The tail boom of a small aircraft is two thin half shells, glued edge to edge along the belly. We need a piece inside that backs this seam and guides the second shell onto the first.

Datum: x forward from the wing's leading edge, z up from the ground. The shells are 1.08 mm polycarbonate. Outside, the seam lies at z = 98.7 at x = -577, 95 at -550, 79 at -485, 53 at -395, 35 at -310 and 31 at -255, on a smooth curve. From the seam the belly rises 3 degrees to each side.

The tail block fills the shell behind x = -569. A cover's hooks reach back to x = -246. Air holes begin 13 mm from the seam. Two plywood frames, at x = -440 and -309, can be notched at the foot, up to 20 mm wide.

The rudder twists the boom and puts about 0.3 N/mm of shear across the seam. 200 a year.

The strip has to follow a curved belly with a shallow vee, and it carries very little. Sintered PA12 gives that shape without a tool, which suits 200 a year.

It runs from x = -568 to -250. That is 1 mm clear of the tail block and 4 mm clear of the cover's hooks. It reaches 7 mm to each side of the seam, well inside the air holes. Over that width, 0.3 N/mm of shear is only 0.3 / 7 = 0.04 MPa in the glue.

The strip is 0.8 mm thick, so the notches in the frames stay low. Its lower face keeps the belly's 3 degree vee and stands 0.2 mm off the shell. Formed sheet is uneven on the inside, and a filled glue line of that thickness takes up the difference. Bonded into one half first, its free side is a ledge on which the other half lands.

CAD program (FreeCAD, mm):

```python
"""Belly strip."""

import math
import FreeCAD as App
import Part
from FreeCAD import Vector

WALL = 1.08
FILLED = 0.2  # the inside of a formed shell is uneven: what is bonded to it lies in a thicker, filled glue line
STRIP_HALF = 7
STRIP_T = 0.8
DRAFT = 3  # of deck and belly, from the seam
BELLY, DECK, HALF_WIDTH = 30, 112, 42
THRUST_Z = 82
NOSE_X, NOSE_R = 149, 22
BOX_FRONT, BOX_REAR = 88, -203  # the parallel part
POST_X = -577  # the shells end at the fin post
HULL = [  # x, half width, belly, deck, corner radius below and above
    (POST_X - 20, 12, 99.5, DECK, 4.5, 4.5),
    (POST_X, 13.5, 98.7, DECK, 4.5, 4.5),
    (-550, 15.5, 95, DECK, 4.5, 5),
    (-485, 21, 79, DECK, 5, 5.5),
    (-395, 29.5, 53, DECK, 6, 6.5),
    (-310, 37, 35, DECK, 6, 7.5),
    (-255, 40.5, 31, DECK, 6, 8),
    (BOX_REAR, HALF_WIDTH, BELLY, DECK, 6, 8),
    (BOX_FRONT, HALF_WIDTH, BELLY, DECK, 6, 8),
    (104, 41, 31.5, 111.7, 7, 10),
    (120, 37, 41, 110, 11, 15),
    (135, 30, 51, 107, 17, 19),
    (NOSE_X, NOSE_R, THRUST_Z - NOSE_R, THRUST_Z + NOSE_R, 21, 21),
    (NOSE_X + 12, 15, THRUST_Z - 14, THRUST_Z + 19, 14, 14),
]
REAR_PAD = (-250, -158, -232, -170)


def tan(degrees):
    return math.tan(math.radians(degrees))


def steps(first, last, count):
    return [first + (last - first) * k / count for k in range(count + 1)]


def faired(rows, x):
    """The row at x, on curves that pass through all rows and never overshoot them."""
    rates = [[(v - u) / (b[0] - a[0]) for u, v in zip(a, b)] for a, b in zip(rows, rows[1:])]
    slopes = [rates[0], *([2 * p * q / (p + q) if p * q > 0 else 0 for p, q in zip(a, b)] for a, b in zip(rates, rates[1:])), rates[-1]]
    k = min(max(sum(r[0] <= x for r in rows) - 1, 0), len(rows) - 2)
    h = rows[k + 1][0] - rows[k][0]
    t = (x - rows[k][0]) / h
    return [(1 + 2 * t) * (1 - t) ** 2 * a + t * (1 - t) ** 2 * h * p + t * t * (3 - 2 * t) * b + t * t * (t - 1) * h * q
            for a, b, p, q in zip(rows[k], rows[k + 1], slopes[k], slopes[k + 1])][1:]


def hull_row(x, inset=0.0):
    """Half width, belly, deck and corner radii at x, that far inside the skin."""
    row, ahead, behind = faired(HULL, x), faired(HULL, x + 0.01), faired(HULL, x - 0.01)
    half, low, high = (row[i] + way * inset * math.hypot(1, (ahead[i] - behind[i]) / 0.02) for i, way in enumerate((-1, 1, -1)))
    most = 0.96 * min(half, (high - low) / 2 - half * tan(DRAFT) / 2)
    return half, low, high, min(row[3] - inset, most), min(row[4] - inset, most)


rear = POST_X + 9
front = REAR_PAD[0]


def section(x):
    face, back = ([Vector(x, y, hull_row(x, WALL + FILLED + t)[1] + abs(y) * tan(DRAFT)) for y in (-STRIP_HALF, 0, STRIP_HALF)] for t in (0, STRIP_T))
    return Part.makePolygon([*face, *back[::-1], face[0]])


# solid, not ruled, not closed, degree up to 8
strip = Part.makeLoft([section(x) for x in steps(POST_X, BOX_REAR, 14)], True, False, False, 8)
strip = strip.common(Part.makeBox(front - rear, 2 * HALF_WIDTH, DECK, Vector(rear, -HALF_WIDTH, 0)))

result = strip
Part.show(result)
```
